A flail mower's cutting head hangs in front of the main frame. Two ribs, one each side, join the head's curved hood to the frame. Design that rib.

Datum: floor under the track axis, x forward, z up. The hood's outer surface is an arc of radius 204 about (436, 279), running straight down at x 232 below that centre. The frame has 13.5 mm holes at (129, 306) and (208, 306) in its side plates and (385, 503) in the tower walls, all with inner faces at y 135. Allow 1 mm of shim there. The deck above ends at x 215, with its underside at z 330. A bulkhead's front face is at x 75. The tower's removable lid hangs down in front, at x 425, to z 492.

When a front wheel hits a stump, one rib can be pushed back with 13 kN at z 425. The head comes off for repair. 800 ribs a year.

All three bolt faces lie in one plane, so the rib can be a flat plate, 6 mm S355, laser-cut. It lies at y 128 to 134, inside the frame, with the shim gap beside it.

One edge is cut to the hood's 204 radius and follows it for about a quarter turn, up to x 405. That gives a long weld and spreads the push into thin hood sheet.

A tail 40 deep runs back under the deck, with 4 of clearance, to the two lower bolts. The push acts 119 above them and makes 1,550 N m. On the tail alone, 6 × 40² / 6 = 1,600 mm³, that would be about 970 MPa, far beyond yield. So the rib also climbs to the tower bolt, about 290 from the lower pair, which takes the moment with some 5.3 kN.

The push enters the band between these bolts about 120 short of the tower bolt, along the line from the lower pair, so the 5.3 kN bends it there with about 640 N m. In a band 25 wide, even with a 100 wide strip of the 3 mm hood helping, that would be about 500 MPa, and S355 yields at 355. So the band is 40 wide, which brings it down to about 220 MPa. Its rear edge runs straight up at x 218 to z 389, then on a radius of 244 about the hood's centre, and leaves that straight for the tower bolt.

Beside the deck's edge only 20 is left, but there the push's 1,290 N m and the tower bolt's 1,240 nearly cancel. The inner corner has a radius of 4, so that no crack starts from it.

The rib passes 3 ahead of the deck's front edge, so the head slides straight in from the front. The tower lid must be off for that, as the rib reaches 30 above its lower edge.

CAD program (CadQuery, mm):

```python
"""Head rib, drawn flat: x and y here are the machine's x and z, and the thickness runs along z from 0."""

import cadquery as cq

CLEAR = {4: 4.5, 5: 5.5, 6: 6.6, 8: 9, 10: 11, 12: 13.5}  # clearance holes, ISO 273
HEAD_BOLTS, TOWER_TIE = [(129, 306), (208, 306)], (385, 503)
HOOD_CENTRE = (436, 279)
HOOD_R = 204
HOOD_BACK = HOOD_CENTRE[0] - HOOD_R
RIB_T = 6
RIB = [(HOOD_BACK, 235), (HOOD_BACK, HOOD_CENTRE[1]), (405, HOOD_CENTRE[1]), (405, 522, 10), (362, 522, 15), (254, 452, 244), (218, 389, 20), (218, 326, 4), (110, 326, 8), (110, 286, 8), (205, 280, 20)]  # the 244 runs about the hood's centre and leaves a band 40 wide

rib = cq.Workplane("XY").polyline([corner[:2] for corner in RIB]).close().extrude(RIB_T)
for x, y, *radius in RIB:
    if radius:
        rib = rib.edges(cq.selectors.NearestToPointSelector((x, y, RIB_T / 2))).fillet(radius[0])

hood = cq.Workplane("XY").moveTo(*HOOD_CENTRE).circle(HOOD_R).extrude(RIB_T)
holes = cq.Workplane("XY").pushPoints([*HEAD_BOLTS, TOWER_TIE]).circle(CLEAR[12] / 2).extrude(RIB_T)

result = rib.cut(hood).cut(holes)
```
